The front tracks of a toy truck must steer together. This part joins their two steering arms and also ends the steering's travel. Datum: truck centre line, y sideways, straight ahead.

- Arms: 19 mm long, turning 22° each way.
- Each arm carries a 6.4 mm ball on a vertical screw, at y = ±47. A 7.6 mm flange and an 8 mm washer, 4.7 mm apart, hold whatever swivels on it.
- Bumper: two fixed faces at y = ±23.8, each with a slot through which this part passes. The slot runs from 3.4 mm behind the line of the balls to 2 mm ahead of it, and from 2 mm below it to 5.7 mm above. Travel must end on these faces at 22°.
- Force along the part: 3 N in normal steering; 9 N if one track is jammed, without lasting damage.
- Mud, water and knocks. One per truck, 60,000 a year.

At 22° the arms carry the bar sideways by 19 x sin 22° = 7.1 mm. Stops on the bar must therefore stand 23.8 - 7.1 = 16.7 mm from its middle. Two collars, 7.4 mm across, do that: they cannot enter the 5.4 mm slots, while the 3 mm bar passes with about 0.4 mm to spare fore and aft. Its eyes can slide about 0.7 mm down the balls, and there is only 0.5 mm under the bar, so it may rest on the slots' floors. It weighs about 1 g and rubs only lightly there.

Nylon PA6 is tough, and its eyes slide well on the balls. They have a 6.6 mm bore, 94 mm apart, which neither flange nor washer can pass. At 3.3 mm wide they are free to tilt a little.

The mould parts through the bar's axis, and the eyes open along the same pull, so it has no slides.

The bar is slim. Damp nylon at 1,000 MPa buckles at π² x 1,000 x 4.0 / 94² = 4.5 N. Normal steering stays below that. With one track jammed the 9 N is twice what the bar bears, and left free it would fold. The slots stop it: they leave it 5.7 - 1.5 = 4.2 mm upward and 1.9 mm back, so its middle bows by about 7 mm at most. That bends it to no more than 9 x 7 / 2.65 = 24 MPa, and damp nylon yields at about 40. So it should spring back, which a test has to confirm.

The model, in FreeCAD:

```python
"""Tie bar. Origin midway between the eyes; x runs along the bar, which is the truck's y, and z is up."""

import math

import FreeCAD as App
import Part
from FreeCAD import Vector

KINGPIN_Y = 47


def polar(r, angle, about=(0, 0)):
    return about[0] + r * math.cos(math.radians(angle)), about[1] + r * math.sin(math.radians(angle))


TIE_ARM = 19
ROD_BAR_D = 3
LOCK, LOCK_STOP_Y, TIE_COLLAR_D, TIE_COLLAR_T = 22, 23.8, 7.4, 2  # the kingpins' angle each way, and its stops in the bumper
EYE_BORE = 6.6
EYE_D = 9.4
EYE_T = 3.3


def revolved(profile, at, axis):
    """A profile of (radius, height), turned about the axis through at."""
    points = [at + Vector(0, r, 0) + axis * h for r, h in profile]
    face = Part.Face(Part.makePolygon(points + points[:1]))
    return face.revolve(at, axis, 360)


def eye(at):
    """A ring that swivels on a pivot ball."""
    inner, outer, half = EYE_BORE / 2, EYE_D / 2, EYE_T / 2
    profile = [
        (inner, -half),
        (outer - 0.4, -half + 0.35),
        (outer, -half + 0.8),
        (outer, half - 0.8),
        (outer - 0.4, half - 0.35),
        (inner, half),
    ]
    return revolved(profile, at, Vector(0, 0, 1))


eyes = [eye(Vector(x, 0, 0)) for x in (-KINGPIN_Y, KINGPIN_Y)]
bar = Part.makeCylinder(ROD_BAR_D / 2, 2 * (KINGPIN_Y - 4), Vector(-KINGPIN_Y + 4, 0, 0), Vector(1, 0, 0))

face = LOCK_STOP_Y - polar(TIE_ARM, LOCK)[1]
collar = [
    (0, face),
    (TIE_COLLAR_D / 2, face - 0.05),
    (TIE_COLLAR_D / 2, face - TIE_COLLAR_T + 0.6),
    (0, face - TIE_COLLAR_T - 0.4),
]
# collars that end the steering's travel
collars = [revolved(collar, Vector(0, 0, 0), Vector(way, 0, 0)) for way in (1, -1)]

result = bar.multiFuse(eyes + collars).removeSplitter()
Part.show(result)
```
